An enclosed 48 V, 110 W supply, 129 x 97 mm and 0.34 kg, sits in an indoor bench generator on a chassis whose underside can't be reached once it is built in; we need 500 carriers a year that let the supply come out upwards and pass its heat to the chassis. Measured from the supply's centre, its base has four M3 threads on 105 x 77 mm, which a screw may enter by 2 mm at most, and the chassis has an 8 mm hole under each of them and two M4 threads on the long centre line, at ±70.5 mm. A transformer with a 20 kHz stray field begins 80 mm from the centre at one end, and the air reaches 40 °C.

The supply's own screws must go in from below, so they have to be set on the bench. A flat plate does this: the supply is screwed to it first, and two M4 screws from above then hold both on the chassis.

I laser-cut it from 5052 aluminium and leave it bare. It conducts heat well, lies flat against supply and chassis, and heats less in the stray field than steel would.

The thickness follows from the thread limit. An M3 x 5 screw with a 1 mm spring washer under a 2 mm plate enters 5 - 1 - 2 = 2 mm. Heads and washers, at most 5.6 mm across, drop into the chassis's 8 mm holes.

The plate is as wide as the supply, 97 mm, and 12 mm longer at each end, 153 mm in all. An 8 mm M4 head then clears the supply by 2 mm, and the plate ends 3.5 mm before the transformer. Holes are 3.4 and 4.5 mm.

CAD program (CadQuery, mm):

```python
"""Supply plate."""

import cadquery as cq

SKIN_T = 2
SUPPLY_48 = (129, 97, 7)
SUPPLY_48_HOLES = (105, 77)
SUPPLY_EAR = 12
BOARD_CORNER = 3
CLEAR = {3: 3.4, 4: 4.5, 5: 5.5}

result = (
    cq.Workplane("XY")
    .rect(SUPPLY_48[0] + 2 * SUPPLY_EAR, SUPPLY_48[1])
    .extrude(-SKIN_T)
    .edges("|Z")
    .fillet(BOARD_CORNER)
    .workplane(origin=(0, 0, 0))
    .rarray(*SUPPLY_48_HOLES, 2, 2)
    .circle(CLEAR[3] / 2)
    .cutThruAll()
    .workplane(origin=(0, 0, 0))
    .rarray(SUPPLY_48[0] + SUPPLY_EAR, 1, 2, 1)
    .circle(CLEAR[4] / 2)
    .cutThruAll()
)
```
